- Holds a battery pack down inside the sealed chassis of a robotic mower.
- Datum: the floor under the pack's centre; x along the mower, y across, z up.
- Pack: 67 mm (x) × 148 mm (y) × 40 mm high, its long edges rounded by 6 mm, 540 g. A 3 mm foam pad (closed-cell EPDM sponge), 18 × 120 mm, goes between it and this part and should be squeezed by about 30 %.
- Chassis: two bosses at x = −19.5, y = ±87, tops at z = 13, with 3.4 mm holes for 4.2 mm thread-forming screws.
- Room: side walls at y = ±107, lid at z = 47, with two ribs down to z = 41.5 over the pack from x = 21.5 on, at y = ±18.
- Load: the pack's weight in any position, with knocks to three times that, 16 N.
- Dry, with some condensation. Removed only in a workshop. 40,000 a year.

There are only 7 mm between the pack and the lid, and the foam takes about 2 of them. A plastic bridge would have to be thick, so this is a 2.5 mm steel strip. It is pierced, cut and bent in a progressive die, which suits the number. Galvanised sheet copes with condensation and needs no later coating.

The strip is 20 mm wide, a little more than the pad. It lies 19.5 mm off the pack's middle, so a knock upside down tips the pack about the nearer edge of its flat underside, 27.5 mm from the pack's middle and 8 mm from the strip's. Keeping it down takes 16 × 27.5 / 8 = 55 N. Spread over the pad's 120 mm, within the 152 mm between the legs, that gives at most 55 × (152 / 4 − 120 / 8) = 1265 N mm. With a section modulus of 20.8 mm³ that is 61 MPa, which mild steel bears easily. In a 1 mm strip, with 3.3 mm³, it would be 380 MPa, which mild steel does not bear. It would not come to that, because so thin a strip springs up and lets the pack rock: the pack's far edge, 55 mm from the one it tips about, meets the lid's ribs 1.5 mm up, when the strip has risen by only 1.5 × 8 / 55 = 0.2 mm.

The top's underside lies 41.9 mm above the floor. That leaves 1.9 mm for the foam, 0.2 mm less than a squeeze of 30 % asks for, because the top bows up by about as much. At 30 % the sponge pushes with about 0.035 MPa, or 18 × 120 × 0.035 = 76 N, more than the 55 N that keep the pack down. This would bow a 1 mm strip by 2.5 mm even with both ends clamped, and the squeeze is only 0.9 mm: such a strip would neither keep the foam squeezed nor hold the pack still in a knock upside down. At 2.5 mm thick, the strip bows by 0.16 mm with its ends clamped, and by about 0.2 mm with the give of the legs. 76 N gives at most 1748 N mm or 84 MPa, and 47 − 41.9 − 2.5 − 0.2 = 2.4 mm stay free under the lid. If the sponge sets with age and pushes with less than 55 N, the pack can rock in such a knock, but only until it meets the ribs. The hold in the middle is still to be tested. The legs stand 2 mm clear of the pack's ends. The bends have an inside radius of 2.5 mm, no less than the thickness, which spares the steel and its zinc. The feet turn outward onto the bosses, with 5 mm holes that allow for bending tolerance.

The part in build123d (millimetres):

```python
"""Battery strap.
The origin lies midway between the tops of the two bosses: x = -19.5, z = 13 from the brief's datum.
FLOOR_Z (the floor's underside) and STRAP_Z (the boss tops) are heights over the lawn."""

from build123d import *

WALL = 3.5
FLOOR_Z = 100
BATTERY = (67, 148, 40)
STRAP_Y = 87
STRAP_Z = 116.5


def outline(points, plane=Plane.XY):
    """A closed sketch through (u, v) or (u, v, corner radius)."""
    with BuildSketch(plane) as sketch:
        with BuildLine():
            Polyline([p[:2] for p in points], close=True)
        make_face()
        for u, v, radius in (p for p in points if len(p) == 3):
            fillet(sketch.vertices().sort_by_distance((u, v, 0))[0], radius)
    face = sketch.sketch.face()
    return face if face.normal_at().dot(plane.z_dir) > 0 else -face


STRAP_T = 2.5  # a 1 mm strip would bow up and let the foam go slack
STRAP_W = 20
STRAP_R = 2.5  # inside the bends; no less than the thickness
STRAP_FOOT = 8
STRAP_HOLE = 5
STRAP_LEG, STRAP_RISE = BATTERY[1] / 2 + 2, FLOOR_Z + WALL + BATTERY[2] + 1.9 - STRAP_Z  # inside of the legs; underside of the top over the feet, 0.2 low to allow for its bow

t, r, leg, rise, end = STRAP_T, STRAP_R, STRAP_LEG, STRAP_RISE, STRAP_Y + STRAP_FOOT
half = [(leg, rise, r), (leg, 0, r + t), (end, 0), (end, t), (leg + t, t, r), (leg + t, rise + t, r + t)]
with BuildPart() as part:
    extrude(outline(half + [(-p[0], *p[1:]) for p in half[::-1]], Plane.YZ), amount=STRAP_W / 2, both=True)
    with Locations((0, STRAP_Y, t), (0, -STRAP_Y, t)):
        Hole(STRAP_HOLE / 2)

result = part.part
```
